Blade for a two-blade folding drone propeller, 584 mm in diameter, turning at up to 6,200 rpm. The pair should lift 117 N for 3 N m of torque, and 49 N in hover at about 4,150 rpm.

Put the datum at the pivot, with x toward the tip, z up along the rotor axis and mid-height of the root at z = 0. The pivot lies 24 mm from the rotor axis. The blade moves toward +y. It turns on a knurled bronze bush, 8 mm outside and 8 mm long, which stays in the blade for good. Flat washers, 16.5 mm across, press on the root at z = ±4 to hold the blade where it is folded. Behind the pivot, a round hub boss of 13 mm radius stands on the rotor axis.

The blades see rain, spray chemicals and grit. We need 40,000 a year, alike enough to pair by weight.

Moulding makes 40,000 alike blades and can lock the bush into the root. Glass-filled nylon stays tough when moist, with about 105 MPa of strength.

Spin governs the root. A blade of about 35 g, centred 0.12 m from the axis, pulls about 1.8 kN. The 17 mm eye has 71 mm² beside the bush, so 25 MPa. Two slots, open upward, core the neck against sink and voids, but leave walls of up to about 5.3 mm beside them, where voids can still form: cut the first mouldings open there. The 84 mm² left carries 21 MPa. Thrust bending comes on top and needs a spin test.

From x = 86 outward the twist follows a constant pitch of about 224 mm, from 18° down to 7°. The chord is widest near x = 62, about 48 mm in plan, and narrows outward while thickness falls from 4.2 to 1.2 mm. The trailing edge is 0.9 mm, the least that fills. At 3 N m I estimate 114 N, 3 N short of the target.

The gate is on a small pad behind the eye, so trimming never cuts into it.

The model, in CadQuery:

```python
"""Blade."""

import math
import cadquery as cq

INNER_DRAFT = 1.5
RIB_DRAFT = 2
ROOT_D = 17
ROOT_T = 8
BUSH_D, GATE_W, GATE_PROUD = 8, 4, 0.2            # the moulded-in bush, and the pad that keeps the gate's scar out of the eye
BLADE_ROWS = [(0, 8, -7.8, 0, 0, 6.8, 1), (6, 8.3, -8.2, 0, 0, 6.6, 1), (12, 9, -9.8, 0, 1, 5.9, 0.9), (18, 10, -13, 0, 4, 5.1, 0.65),
              (24, 10.5, -17, 0, 9, 4.5, 0.4), (30, 11.5, -22.5, 0, 14, 4.4, 0.2), (36, 12.5, -28, 0, 18, 4.4, 0.05), (42, 13.5, -31, 0, 20, 4.4, 0),
              (50, 15, -31.7, 0, 21, 4.3, 0), (62, 16, -31.7, 0, 20.5, 4.2, 0), (86, 16.5, -30, 0, 18, 3.9, 0), (135, 14.6, -25.3, 0, 12.6, 3.2, 0),
              (184, 12.4, -19.8, 0, 9.7, 2.5, 0), (232, 10.4, -14.4, 0, 7.9, 1.9, 0), (253, 9.5, -12, 0, 7.3, 1.6, 0), (260, 8.8, -11.2, 0.5, 7.2, 1.5, 0),
              (264, 5.5, -10.7, 2.4, 7, 1.4, 0), (266.5, -1, -10.4, 5, 7, 1.3, 0), (268, -8.3, -10.3, 7.5, 7, 1.2, 0)]
ROOT_CORES, ROOT_CORE_W, ROOT_CORE_Z = [((8, 2.8), (21, 3.2)), ((8, -2.8), (21, -3.4))], 1.6, -0.3      # they thin the neck's walls to about 5.3 at most, and leave it 84 mm2
CAMBER, TRAILING_T = 0.04, 0.9                      # the least edge that fills


def tan(degrees):
    return math.tan(math.radians(degrees))


def blade_stations():
    """Rows at close steps, on smooth curves that pass through BLADE_ROWS and never overshoot them."""
    rows = BLADE_ROWS
    rates = [[(v - u) / (b[0] - a[0]) for u, v in zip(a, b)] for a, b in zip(rows, rows[1:])]
    slopes = [rates[0], *([2 * p * q / (p + q) if p * q > 0 else 0 for p, q in zip(a, b)] for a, b in zip(rates, rates[1:])), rates[-1]]
    out = []
    for a, b, pa, pb in zip(rows, rows[1:], slopes, slopes[1:]):
        h = b[0] - a[0]
        count = math.ceil(h / 13)
        for t in (k / count for k in range(count)):
            out.append([(1 + 2 * t) * (1 - t) ** 2 * u + t * (1 - t) ** 2 * h * p + t * t * (3 - 2 * t) * v + t * t * (t - 1) * h * q for u, v, p, q in zip(a, b, pa, pb)])
    return out + [rows[-1]]


def mean_line(row, s):
    """The point on a section's mean line at the share s of the chord, from the leading edge."""
    x, lead, trail, rise, pitch, thick, full = row
    y = lead + (trail - lead) * s
    return cq.Vector(x, y, rise + y * tan(pitch) + 4 * CAMBER * (1 - full) * (lead - trail) * s * (1 - s))


def aerofoil(row):
    """A cambered four-digit section with a blunt trailing edge, which fills out toward the root."""
    thick, full = row[5:]

    def half(s):
        wing = (thick - 0.3 * TRAILING_T) * (1.4845 * s ** 0.5 - 0.63 * s - 1.758 * s ** 2 + 1.4215 * s ** 3 - 0.518 * s ** 4) + TRAILING_T / 2 * s
        root = thick / 2 * (1 - (1 - 1.94 * s) ** 4) ** 0.5
        return cq.Vector(0, 0, (1 - full) * wing + full * root)

    shares = [(1 - math.cos(math.pi * k / 10)) / 2 for k in range(11)]
    points = [mean_line(row, s) + half(s) for s in shares[::-1]] + [mean_line(row, s) - half(s) for s in shares[1:]]
    return cq.Wire.assembleEdges([cq.Edge.makeSpline(points, parameters=list(range(len(points)))), cq.Edge.makeLine(points[-1], points[0])])


def root_cores():
    cores = cq.Workplane("XY").workplane(offset=ROOT_CORE_Z)
    for a, b in ROOT_CORES:
        angle = math.degrees(math.atan2(b[1] - a[1], b[0] - a[0]))
        cores = cores.moveTo((a[0] + b[0]) / 2, (a[1] + b[1]) / 2).slot2D(math.dist(a, b) + ROOT_CORE_W, ROOT_CORE_W, angle)
    return cores.extrude(ROOT_T, taper=-RIB_DRAFT).faces("<Z").edges().fillet(0.6)


def make_blade():
    """Along X from its pivot; it lifts toward +Z when it moves toward +Y."""
    r, lean = ROOT_D / 2, ROOT_T / 2 * tan(INNER_DRAFT)
    root = (
        cq.Workplane("XZ")
        .polyline([(0, -ROOT_T / 2), (lean - r, -ROOT_T / 2), (-r, 0), (lean - r, ROOT_T / 2), (0, ROOT_T / 2)])
        .close()
        .revolve(360, (0, 0), (0, 1))
    )
    gate = (
        cq.Workplane("XY")
        .box(r + GATE_PROUD, GATE_W, GATE_W, centered=(False, True, True))
        .translate((-r - GATE_PROUD, 0, 0))
    )
    bush = cq.Workplane("XY").circle(BUSH_D / 2).extrude(ROOT_T, both=True)
    return (
        cq.Workplane(obj=cq.Solid.makeLoft([aerofoil(row) for row in blade_stations()]))
        .union(root)
        .union(gate)
        .cut(bush)
        .cut(root_cores())
    )


result = make_blade()
```
